Above the wafer in a prealigner, four brackets hold a photomask by its corner pads. Datum: the bracket's screw hole on the deck's top, z up, y outward; sizes in mm.
- Deck: 8 thick, M4 clearance hole from below; 3 mm pins, 4 high, at y -11.5 and 8.5.
- A fence, 10 high, begins at y 14.
- Wafers pass at z 47, with their edge as far out as y -1.5.
- Pad: 12 wide, seated at z 80, with an M3 screw at y -25. A 3 mm pin locates it at y -32, and a second at y -18, which is 2.5 to the right or left, as pads come in two hands.
- The mask's edge lies as far out as y -37.6, its underside at z 84. Nothing but the pad may reach under it.
- A mask weighs 3.5 N and may land on one corner.
- The mask's charge drains to the deck.
- 240 a year.

The wafer passes between foot and mask, so the bracket is a C, open toward the middle. Its post starts at y 3, 4.5 mm outside the farthest wafer edge. The foot reaches in under the wafer's path but is only 14 mm high, which leaves 33.

The arm ends at y -36, 1.6 mm outside the mask, and only the pad goes on under it. The arm is 18 mm wide and 8 thick. With the whole mask on one corner, 3.5 N x 40.5 mm / (18 x 8² / 6) = 0.74 MPa at its root.

Three pin holes in the arm, one in the middle and one to each side, let the same bracket take either hand of pad.

It is milled from 6061-T6, in profile from the side; inner radii of 6.5 mm let a 12 mm cutter through. Aluminium conducts the charge, and the seats are left bare when the rest is anodised.

CAD program (build123d, mm):

```python
"""Nest bracket. Its post stands clear of the wafer's path; its arm reaches along -y to a corner of the mask."""

from build123d import *

DRILL_POINT = 0.3  # length of a 118 degree point, in diameters
PITCH = {2: 0.4, 2.5: 0.45, 3: 0.5, 4: 0.7, 5: 0.8, 6: 1}
SCREWS = {
    "Base screw": ("ISO4762", 6, 16),
    "Deck screw": ("ISO4762", 5, 12),
    "Fence screw": ("ISO4762", 2, 10),
    "Post screw": ("ISO7380", 4, 16),
    "Cover screw": ("ISO7380", 3, 8),
    "Housing screw": ("ISO4762", 4, 10),
    "Bearing cap screw": ("ISO4762", 2.5, 8),
    "Motor screw": ("ISO4762", 3, 30),
    "Encoder screw": ("ISO4762", 2.5, 6),
    "Chuck screw": ("ISO4762", 3, 10),
    "Frame screw": ("ISO4762", 4, 16),
    "Optics board screw": ("ISO4762", 2, 5),
    "Sensor cover screw": ("ISO7380", 2.5, 6),
    "Presence screw": ("ISO4762", 3, 16),
    "Nest sensor screw": ("ISO4762", 2, 8),
    "Pad screw": ("ISO4762", 3, 12),
    "Manifold screw": ("ISO4762", 3, 10),
    "Valve screw": ("ISO4762", 2.5, 16),
    "Switch screw": ("ISO4762", 2.5, 20),
    "Controller screw": ("ISO4762", 3, 6),
    "Clip screw": ("ISO4762", 3, 6),
    "Tie post screw": ("ISO4762", 3, 10),
    "Earthing screw": ("ISO4762", 3, 5),
}
THREAD_DEPTH = {  # of blind holes
    "Base screw": 14, "Deck screw": 11, "Fence screw": 5, "Post screw": 9.5, "Bearing cap screw": 6, "Motor screw": 7, "Chuck screw": 6.5,
    "Optics board screw": 4, "Sensor cover screw": 5.5, "Presence screw": 6.5, "Manifold screw": 6.5, "Valve screw": 5, "Earthing screw": 5.5,
    "Nest sensor screw": 5.5, "Switch screw": 5, "Clip screw": 5.5, "Tie post screw": 6.5,
}
DECK_DOWEL = (3, 8)
DOWEL_TIGHT, DOWEL_FREE, DOWEL_ROOM = -0.02, 0.03, 0.8  # reamed under and over size; room behind the pin
REAM_STOCK, REAM_RUN_OUT = 0.2, 0.6  # the drill under a reamer is so much smaller and deeper
BASE_T = 10
SUPPORT_H = 100
DECK_T = 8
DECK_Z = BASE_T + SUPPORT_H
DECK_TOP = DECK_Z + DECK_T
NEST_Y = 114
MASK_Z = 202  # underside of a mask in the nest
PAD_LEDGE = 4
PAD_SCREW_Y, PAD_DOWEL_PITCH = 89, 14
PAD_KEY = 2.5  # the outer dowel stands so far outboard: a swapped or turned pad can't be screwed on
BRACKET_H = MASK_Z - PAD_LEDGE - DECK_TOP
BRACKET_TOE, BRACKET_HEEL, BRACKET_FOOT_H = 16, 13, 14  # from its screw
BRACKET_W, BRACKET_POST, BRACKET_ARM, BRACKET_REACH = 18, 10, 8, 36
BRACKET_INNER_R, BRACKET_OUTER_R = 6.5, 14
BRACKET_DOWEL_Y = (-11.5, 8.5)
DOWN = (Align.CENTER, Align.CENTER, Align.MAX)
CUT = Mode.SUBTRACT


def facing(point, way):
    """A place on a face whose outward normal is way."""
    return Plane(point, x_dir=(0, 1, 0) if way[0] else (1, 0, 0), z_dir=way).location


def on_top(points, z):
    return [Pos(x, y, z) for x, y in points]


def underneath(points, z):
    return [facing((x, y, z), (0, 0, -1)) for x, y in points]


def flat_hole(d, depth):
    Cylinder(d / 2, depth, align=DOWN, mode=CUT)


def blind_hole(d, depth):
    flat_hole(d, depth)
    with Locations((0, 0, -depth)):
        Cone(0, d / 2, DRILL_POINT * d, align=DOWN, mode=CUT)


def tapped_hole(m, depth):
    flat_hole(m, depth)
    blind_hole(m - PITCH[m], depth + 3 * PITCH[m])


def screw_hole(name):
    tapped_hole(SCREWS[name][1], THREAD_DEPTH[name])


def dowel_hole(dowel, fit):
    flat_hole(dowel[0] + fit, dowel[1] / 2 + DOWEL_ROOM)
    blind_hole(dowel[0] - REAM_STOCK, dowel[1] / 2 + DOWEL_ROOM + REAM_RUN_OUT)


PAD_DOWEL_PAIR = [(0, PAD_SCREW_Y - PAD_DOWEL_PITCH / 2), (PAD_KEY, PAD_SCREW_Y + PAD_DOWEL_PITCH / 2)]
BRACKET_FOOT_DOWEL_HOLES = underneath([(0, y) for y in BRACKET_DOWEL_Y], 0)
BRACKET_ARM_DOWEL_HOLES = on_top(sorted({(hand * x, y - NEST_Y) for x, y in PAD_DOWEL_PAIR for hand in (-1, 1)}), BRACKET_H)  # for either pad
BRACKET_ARM_HOLE = Pos(0, PAD_SCREW_Y - NEST_Y, BRACKET_H)

throat, arm_z = BRACKET_HEEL - BRACKET_POST, BRACKET_H - BRACKET_ARM
with BuildPart() as bracket:
    with BuildSketch(Plane.YZ) as side:
        Polygon((-BRACKET_TOE, 0), (BRACKET_HEEL, 0), (BRACKET_HEEL, BRACKET_H), (-BRACKET_REACH, BRACKET_H), (-BRACKET_REACH, arm_z),
                (throat, arm_z), (throat, BRACKET_FOOT_H), (-BRACKET_TOE, BRACKET_FOOT_H), align=None)
        fillet(side.vertices().filter_by_position(Axis.X, throat, throat), BRACKET_INNER_R)
        fillet(side.vertices().group_by(Axis.X)[-1].sort_by(Axis.Y)[-1], BRACKET_OUTER_R)
        fillet(side.vertices().filter_by_position(Axis.X, -BRACKET_TOE, -BRACKET_TOE).sort_by(Axis.Y)[-1], BRACKET_INNER_R)
    extrude(amount=BRACKET_W / 2, both=True)
    with Locations(underneath([(0, 0)], 0)):
        screw_hole("Post screw")
    with Locations(BRACKET_FOOT_DOWEL_HOLES):
        dowel_hole(DECK_DOWEL, DOWEL_FREE)
    with Locations(BRACKET_ARM_DOWEL_HOLES):
        dowel_hole(DECK_DOWEL, DOWEL_TIGHT)
    with Locations(BRACKET_ARM_HOLE):
        flat_hole(3, BRACKET_ARM)

result = bracket.part
```
